Two of these hold a plug-in fan module in its slot, one on each side, so 1,000,000 are needed yearly. Take the module's flat metal screen as zero and measure outward from it, and sideways from the axis. The part is fixed against the screen by a 2.2 mm screw 3.7 mm from the axis, under a post 5.2 mm square. The slot's wall stands 21.1 mm from the axis and has an opening 8 mm wide whose outer edge is at 9.9 mm; the module floats 0.2 mm. A plastic handle slides on from outside: its pocket is 9.5 mm wide and 0.66 mm high, its roof 18.8 mm from the axis, from 11.7 to 20.9 mm, with a barb 3.8 mm wide ending at 18.5 mm. Fingers press the handle inward at about 37.7 mm until it stops after 15°, and 12 N must free the module. Each side carries a 25 N pull, for 200 swaps.

One strip has to be fixing, spring, catch and handle carrier. I form it from soft 420 stainless, 0.61 mm thick, and harden it afterwards, since hard strip would split at the catch.

The spring stands on the screen and is 6.5 mm wide. It flares by 3.5 mm radii into a 14.4 mm blade that turns outward along the wall. An estimated 10 N takes the handle to its stop; the spring then sees 10 x 37.4 / (6.5 x 0.61² / 6) = 930 MPa, about 71% of yield at 46 HRC. That margin needs a life test.

The catch is a lanced hood, 1.4 mm high and 6.9 mm wide at its foot. Its ramp faces the slot, so the wall's edge bends the leaf in by itself. Its foot lies at 9.1 mm, 0.8 mm short of the opening's edge, as the catch moves outward while it swings in.

A 1.8 mm joggle drops the tongue into the handle's pocket. The tongue is 9.4 mm wide, with chamfered corners and a 4.3 x 1.5 mm eye for the barb.

The model, in CadQuery:

```python
"""Latch leaf. x runs outward, with the screen's outer face, the brief's zero, at x = 34.6; z runs sideways from the axis."""

import math
import cadquery as cq

FAN = 40
FAN_DEPTH = 28
COLLAR_DEPTH = 6.5
SHIELD_X = FAN_DEPTH + COLLAR_DEPTH
SHIELD_T = 0.1
BEZEL_X = SHIELD_X + SHIELD_T
POST_Z = 3.7
LEAF_W, LEAF_X, LEAF_Z = 14.4, BEZEL_X, 20.6
LEAF_T, LEAF_BEND = 0.61, 0.95
SPRING_W = 6.5
FOOT_Z = 0.4
RISER_Z = 18.2
RISER_R = 3.5
LEAF_HOLE = 2.3
JOGGLE_X, JOGGLE, JOGGLE_ANGLE = 44.5, 1.8, 60
CATCH_X, CATCH_LENGTH, CATCH_W, CATCH_H, CATCH_R, CATCH_FLANK = 43.2, 3.8, 7.4, 1.4, 3.5, 31
SHOULDER_X, TONGUE_W, TONGUE_END, TONGUE_LEAD, EYE_LENGTH, EYE_W, EYE_R = 45.9, 9.4, 55.4, 0.8, 1.5, 4.3, 0.4
PORT_END = 53.2


def tan(degrees):
    return math.tan(math.radians(degrees))


def strip():
    """Bent strip, centred on y = 0: foot and spring, blade, joggle, tongue."""
    shift = LEAF_T / 2 * tan(JOGGLE_ANGLE / 2)
    joggle_end = JOGGLE_X + JOGGLE / tan(JOGGLE_ANGLE)
    tongue_z = LEAF_Z - JOGGLE
    upper = [(LEAF_X, LEAF_Z), (JOGGLE_X + shift, LEAF_Z), (joggle_end + shift, tongue_z)]
    lower = [(LEAF_X + LEAF_T, LEAF_Z - LEAF_T), (JOGGLE_X - shift, LEAF_Z - LEAF_T), (joggle_end - shift, tongue_z - LEAF_T)]
    bent = (
        cq.Workplane("XZ")
        .polyline(
            [(LEAF_X, FOOT_Z), *upper, (TONGUE_END, tongue_z)]
            + [(TONGUE_END, tongue_z - LEAF_T), *reversed(lower), (LEAF_X + LEAF_T, FOOT_Z)]
        )
        .close()
        .extrude(LEAF_W / 2, both=True)
    )
    inside, outside = LEAF_BEND, LEAF_BEND + LEAF_T
    radii = [outside, outside, inside, inside, inside, outside]
    for (x, z), radius in zip(upper + lower, radii):
        bent = bent.edges(cq.selectors.NearestToPointSelector((x, 0, z))).fillet(radius)
    return bent


def catch_hood(inset):
    """The catch: a lanced hood with a round, rising ridge, which ends square to that ridge; inset gives the room under it."""
    ridge = cq.Plane((CATCH_X, 0, LEAF_Z + CATCH_H), (0, 1, 0), (CATCH_LENGTH, 0, CATCH_H))
    lance = CATCH_X + CATCH_H**2 / CATCH_LENGTH
    radius = CATCH_R - inset
    flank = math.radians(CATCH_FLANK)
    peak = radius / math.cos(flank) - CATCH_R
    eaves = peak - CATCH_W * tan(CATCH_FLANK)
    round_y, round_z = radius * math.sin(flank), radius * math.cos(flank) - CATCH_R
    room = (
        cq.Workplane("XY", origin=(CATCH_X - 2 * CATCH_LENGTH, 0, LEAF_Z - LEAF_T))
        .box(lance - CATCH_X + 2 * CATCH_LENGTH, 2 * LEAF_W, LEAF_T + 2 * CATCH_H, centered=(False, True, False))
    )
    return (
        cq.Workplane(ridge)
        .moveTo(-CATCH_W, eaves)
        .lineTo(CATCH_W, eaves)
        .lineTo(round_y, round_z)
        .threePointArc((0, -inset), (-round_y, round_z))
        .close()
        .extrude(-2 * CATCH_LENGTH, both=bool(inset))
        .intersect(room)
    )


half_plan = [
    (LEAF_X - 1, LEAF_W / 2),
    (SHOULDER_X, LEAF_W / 2),
    (SHOULDER_X, TONGUE_W / 2),
    (TONGUE_END - TONGUE_LEAD, TONGUE_W / 2),
    (TONGUE_END, TONGUE_W / 2 - TONGUE_LEAD),
]
plan = (
    cq.Workplane("XY")
    .polyline(half_plan + [(x, -y) for x, y in reversed(half_plan)])
    .close()
    .extrude(FAN)
)
for way in (1, -1):
    corner = (SHOULDER_X, way * TONGUE_W / 2, FAN / 2)
    plan = plan.edges(cq.selectors.NearestToPointSelector(corner)).fillet(EYE_R)

eye = (
    cq.Workplane("XY")
    .moveTo(PORT_END - EYE_LENGTH / 2, 0)
    .rect(EYE_LENGTH, EYE_W)
    .extrude(FAN)
    .edges("|Z")
    .fillet(EYE_R)
)

# below the corner it narrows to the spring
waste = (
    cq.Workplane("YZ", origin=(LEAF_X, SPRING_W / 2, 0))
    .rect(LEAF_W - SPRING_W / 2, RISER_Z, centered=False)
    .extrude(LEAF_T)
    .edges("|X and >Z")
    .fillet(RISER_R)
)
post_hole = (
    cq.Workplane("YZ", origin=(LEAF_X, 0, 0))
    .moveTo(0, POST_Z)
    .circle(LEAF_HOLE / 2)
    .extrude(LEAF_T)
)

result = (
    strip()
    .intersect(plan)
    .cut(eye)
    .union(catch_hood(0))
    .cut(catch_hood(LEAF_T))
    .cut(waste)
    .cut(waste.mirror("XZ"))
    .cut(post_hole)
)
```
